We need the fork for a universal joint in a car's gear linkage, 3,000 a year. Two of them face each other, turned by 90 degrees.

Take the crossing of the pivot axes as datum, with the pivot along Z and the rod along +X. Two hardened bushes, 7.519 to 7.525 mm outside, are pressed in from inside the fork. Their 10.6 mm flanges bear on the fork at z = ±6.55, and their outer ends, at z = ±10.3, must not stand out. A block between them reaches 8.7 mm from the datum.

The fitter lets a low-carbon steel rod, 8 to 10 mm thick, 20 mm into the far end and welds it. Rods vary, and we want one version.

The pair must bend 35 degrees in any direction without touching, and must not jam if folded further while loose. Each bush pushes with up to 2,190 N across the pivot. Stay inside 25 mm diameter and 42 mm from the datum. Expect road splash.

The rod is welded in, so the yoke is S355, turned and milled from bar and zinc plated. The hub is left solid for the fitter to drill. It runs from x = 12 to 37.5, which takes a 20 mm socket and the drill's point. Before welding, the fitter must strip the zinc around the socket, as its fumes are harmful, and afterwards paint the bare steel. The weld is laid in short runs with the fork in a wet rag, so that the ears and their bushes stay under 120 °C.

The ears are 11 mm wide with a 13.1 mm gap. Two such forks meet at about 45 degrees; 12 mm ears would meet at 33. Sideways bending at the shoulder is 2,190 × 6.2 / 72 = 190 MPa, against a yield of 345, though the sharp corner there will bed in locally.

The eyes are reamed in line to 7.5 H6 after plating, as zinc would close them by 0.010 to 0.016 mm. This makes the bushes 0.010 to 0.025 mm tight. A 22 mm body just covers their ends.

The tips are rounded and bevelled to sweep 11.7 mm, inside the fork's floor at 12 mm. Unbevelled, they would sweep 12.3 mm and jam. The floor is hollow, so that the ears stay short, and has 2 mm corner radii.

CAD program (CadQuery, mm):

```python
"""Yoke. Pivot at the origin with its axis along Z; the hub points along +X."""

from math import radians, sqrt, tan
import cadquery as cq

END_FLOAT = 0.1  # of each yoke on the block
BLOCK_H = 11  # its height, and its width across the flats
BUSH_SEAT = 7.5
FLANGE_T = 1
HUB_D = 22
HUB_END = 37.5  # from the joint's centre
HUB_CHAMFER = 0.8
EAR_W = 11
TIP_BEVEL, TIP_ANGLE = 1.5, 25
FLANK = 6.2  # straight side of an ear, from the pivot to the shoulder
SHOULDER_ANGLE = 41
THROAT = 12  # from the pivot to the floor of the fork, which the other yoke's tips clear at any bend
THROAT_R = 10
ROOT_R = 2  # the two inside corners of the fork keep the radius of the ball mill
EAR_GAP = BLOCK_H + END_FLOAT + 2 * FLANGE_T

r, ear = HUB_D / 2, EAR_W / 2
yoke = (
    cq.Workplane("XY")
    .polyline([(-ear, 0), (HUB_END, 0), (HUB_END, r - HUB_CHAMFER), (HUB_END - HUB_CHAMFER, r),
               (TIP_BEVEL - ear, r), (-ear, r - TIP_BEVEL * tan(radians(TIP_ANGLE)))])
    .close()
    .revolve(360, (0, 0, 0), (1, 0, 0))
)

# Round tips, straight flanks and sloping shoulders
shoulder_y = ear + (HUB_END - FLANK) * tan(radians(SHOULDER_ANGLE))
outline = (
    cq.Workplane("XY")
    .moveTo(0, -ear)
    .lineTo(FLANK, -ear)
    .lineTo(HUB_END, -shoulder_y)
    .lineTo(HUB_END, shoulder_y)
    .lineTo(FLANK, ear)
    .lineTo(0, ear)
    .threePointArc((-ear, 0), (0, -ear))
    .close()
    .extrude(HUB_D, both=True)
)

# The fork's gap, with a hollow floor that clears the other yoke's tips
root_x = THROAT - THROAT_R + sqrt(THROAT_R**2 - (EAR_GAP / 2) ** 2)
gap = (
    cq.Workplane("XZ")
    .moveTo(-HUB_D, -EAR_GAP / 2)
    .lineTo(root_x, -EAR_GAP / 2)
    .threePointArc((THROAT, 0), (root_x, EAR_GAP / 2))
    .lineTo(-HUB_D, EAR_GAP / 2)
    .close()
    .extrude(HUB_D, both=True)
    .edges("|Y").edges(">X")
    .fillet(ROOT_R)
)

bush_seat = cq.Workplane("XY").circle(BUSH_SEAT / 2).extrude(HUB_D, both=True)

result = yoke.intersect(outline).cut(gap).cut(bush_seat)
```
